Where a drone's upright leg meets its level skid, a connector must hold the two tubes square. Taking the skid's axis as zero, the skid is a 15.875 mm tube that runs straight through, and the leg is a 17.462 mm tube whose end stands 8 mm up, practically on the skid. Both tubes have 4.2 mm cross holes, square to the skid and level, at heights 0 and 26 mm. Foam feet on the skid reach 14 mm below the axis and should give about 3 mm before anything hard touches down. Each foot begins 22 mm from the leg's axis, toward the skid's end. Toward the skid's middle, about 20.5 mm from the leg's axis, the 31.75 mm tube of a side arm stops against the connector's outer flank when the arm is folded right down. In a hard landing the leg brings 1.1 kN, and the skid tugs sideways on rough ground. Mud, sun and crop chemicals are normal. Four go on each aircraft, 800 a year.

The leg stands almost directly on the skid tube, so the landing load passes mainly from tube to tube. The tee's task is to keep them square, and glass-filled nylon can do that without corroding. I mould it in PA6-GF30 with three side cores: two meet inside the skid's bore and one forms the leg's.

Each bore starts 0.25 mm over its tube and opens by 0.5° a side so that the core withdraws. Away from the pads, walls stay between about 2.6 and 3 mm, which keeps sink and warping low.

The sleeve round the skid is 42 mm long and 22 mm across. It reaches 21 mm each way from the leg's axis, so it ends 1 mm short of the foam foot and still meets the folded arm. Its underside lies 11 mm below the axis, which leaves the foam its 3 mm. The neck rises to 38 mm, 12 mm past the upper bolt, to steady the leg.

Small round pads, 24.4 mm apart over their faces, give the bolt heads and nuts flat seats. The 4.2 mm cross holes are drilled afterwards in a jig.

The part in build123d (millimetres):

```python
"""Skid tee."""

import math
from build123d import *

SKID_Z = 14
LEG_D = 17.462
LEG_BOLT_Z = 40
CROSS_HOLE = 4.2
SKID_D = 15.875
TEE_L, TEE_D, TEE_NECK_D, TEE_H, TEE_PADS, TEE_PAD_D, TEE_DRAFT = 42, 22, 23.6, 38, 24.4, 9, 0.5
TEE_PLAY, TEE_FLOOR, TEE_HEEL = 0.25, 4, 2  # the neck ends short, so that the foam feet give 3 mm before a tee lands
UP = (Align.CENTER, Align.CENTER, Align.MIN)
DOWN = (Align.CENTER, Align.CENTER, Align.MAX)
FLIP = Rot(180, 0, 0)
TO_X, TO_Y = Rot(0, 90, 0), Rot(-90, 0, 0)  # turn +z that way


def tee_skin():
    with BuildPart() as skin:
        Cylinder(TEE_D / 2, TEE_L, rotation=(90, 0, -90))
        with Locations((0, 0, TEE_HEEL)):
            Cylinder(TEE_NECK_D / 2, TEE_H - TEE_HEEL, align=UP, rotation=(0, 0, 90))
            Sphere(TEE_NECK_D / 2, arc_size2=0, align=DOWN, rotation=(0, 0, 90))
        with Locations(TO_X, Pos(0, 0, LEG_BOLT_Z - SKID_Z) * TO_X):
            Cylinder(TEE_PAD_D / 2, TEE_PADS)
    return skin.part


def tee_cores():
    """The drafted bores: the skid's from both ends, and the leg's."""
    cores = []
    for place, d, deep in ((TO_Y, SKID_D, TEE_L / 2), (FLIP * TO_Y, SKID_D, TEE_L / 2),
                           (Pos(0, 0, TEE_FLOOR), LEG_D, TEE_H - TEE_FLOOR)):
        r = (d + TEE_PLAY) / 2
        with BuildPart() as core, Locations(place):
            Cone(r, r + deep * math.tan(math.radians(TEE_DRAFT)), deep, align=UP)
        cores.append(core.part)
    return cores


skin, cores = tee_skin(), tee_cores()
with BuildPart() as tee:
    add(skin)
    add(cores, mode=Mode.SUBTRACT)
    with Locations(TO_X, Pos(0, 0, LEG_BOLT_Z - SKID_Z) * TO_X):
        Hole(CROSS_HOLE / 2)

result = tee.part
```
